In the rear suspension of a model truck, a rocking beam presses on each wheel's lower arm through a short link with a ball joint at either end. The ball centres are 70 mm apart. Each joint is a bought rod end with an M4 female thread, whose mouth lies 24 mm from its ball's centre and which accepts up to 11 mm of thread; a 2 mm thin nut locks it. The link carries 75 N in compression, twice that over bumps, in dust and dry weather, and its length must be adjustable at assembly. Forty a year are needed.

Between the mouths of the two rod ends there are only 70 - 48 = 22 mm, so the link is a short stud with a thicker middle. It is 38 mm long, which puts 8 mm of thread, two diameters, into each rod end.

Each M4 thread is 12 mm long: 8 mm in the rod end, 2 mm under the nut and 2 mm spare for setting the length. The 14 mm between them stays at the bar's full 6 mm.

At 150 N the thread's stress area, 8.8 mm², sees 17 MPa. Strength therefore doesn't decide the material. I choose C360 brass because bright bar of it needs no finish outdoors and threads cleanly; only the ends are turned down and threaded.

CAD program (CadQuery, mm):

```python
"""Drop link."""

from math import hypot
import cadquery as cq

HUB_Z = 103
HINGE_Y = 52
HINGE_Z = 23
LINK_ARM = 36
PIVOT_Z = 147
BEAM_Y = 75
BEAM_T = 12
EYE_W = 7
EYE_SHANK = 24
EYE_STAND = 4
ROD_D = 6
ROD_GRIP = 8
ROD_THREAD = 12
EYE_OUT = EYE_STAND + EYE_W / 2
LINK_Z = 3

DROP_LINK_L = hypot(PIVOT_Z + LINK_Z - HUB_Z + HINGE_Z, HINGE_Y + LINK_ARM - BEAM_Y - BEAM_T / 2 - EYE_OUT)

end = DROP_LINK_L / 2 - EYE_SHANK + ROD_GRIP
edge = 0.5

grip = cq.Workplane("XY").cylinder(2 * (end - ROD_THREAD), ROD_D / 2).faces("|Z").edges().chamfer(edge)
threads = cq.Workplane("XY").cylinder(2 * end, 4 / 2).faces("|Z").edges().chamfer(edge)

result = grip.union(threads)
```
